This part holds down the battery hatch of a survey drone. A knob on the hatch turns it through 25°, and it must then press the hatch shut with at least 8 N in all and stay put under vibration.

Take the knob's axis at the hatch's outer surface as datum. Below the hatch, a nylon hub of 13 mm diameter on that axis carries the part, centred 17.5 mm down. Two catches are fixed to the body, one on each side, starting 77 mm from the axis. Each has a ramp, a crest and a pocket on its underside. The pocket touches the part's upper side 18.0 mm below the datum, and the crest is 0.5 mm lower. Nothing may reach further than 90 mm from the axis.

The hatch is opened at every battery change, in damp and dust. We build 300 aircraft a year.

The hub holds the middle and the catches push both ends down, so the part can be its own spring. A straight length of 2.5 mm spring wire does it, with no separate spring or pivot.

In the pockets each end is pushed down 1.75 mm. The free arm is 70 to 77 mm, depending on how firmly the hub grips. With I = 1.92 mm⁴, 3EI x 1.75 / L³ gives 4.5 to 6 N an end, or 9 to 12 N on the hatch. Over the crest the deflection is 2.25 mm. The stress there is at most 7.6 N x 70.5 mm / 1.53 mm³ = 350 MPa, low for spring wire, so daily use should not set it.

The length is 164 mm. Each end passes 5 mm under its catch and stops 8 mm short of the room's limit. The wire is cut straight and takes its slight bow only from the catches. It is zinc plated against damp, then baked so that the plating does not leave it brittle.

The part in build123d (millimetres):

```python
"""Latch bar. A straight spring wire, drawn as its catches bow it: it holds the hatch down with 9 N, and needs 0.37 N m at the knob to leave the pockets, 12 N from each finger."""

import math
from build123d import *

BAR_D, BAR_LONG, BAR_Z, BAR_BOW, BAR_R = 2.5, 164, -17.5, 1.3, 100  # the latch's spring wire; the catches bow each end down by BAR_BOW degrees

drop = BAR_LONG / 2 * math.tan(math.radians(BAR_BOW))
with BuildPart() as bar:
    with BuildLine() as path:
        FilletPolyline((0, -BAR_LONG / 2, BAR_Z - drop), (0, 0, BAR_Z), (0, BAR_LONG / 2, BAR_Z - drop), radius=BAR_R)
    with BuildSketch(Plane((0, -BAR_LONG / 2, BAR_Z - drop), z_dir=(0, BAR_LONG / 2, drop))):
        Circle(BAR_D / 2)
    sweep(path=path.line)

result = bar.part
```
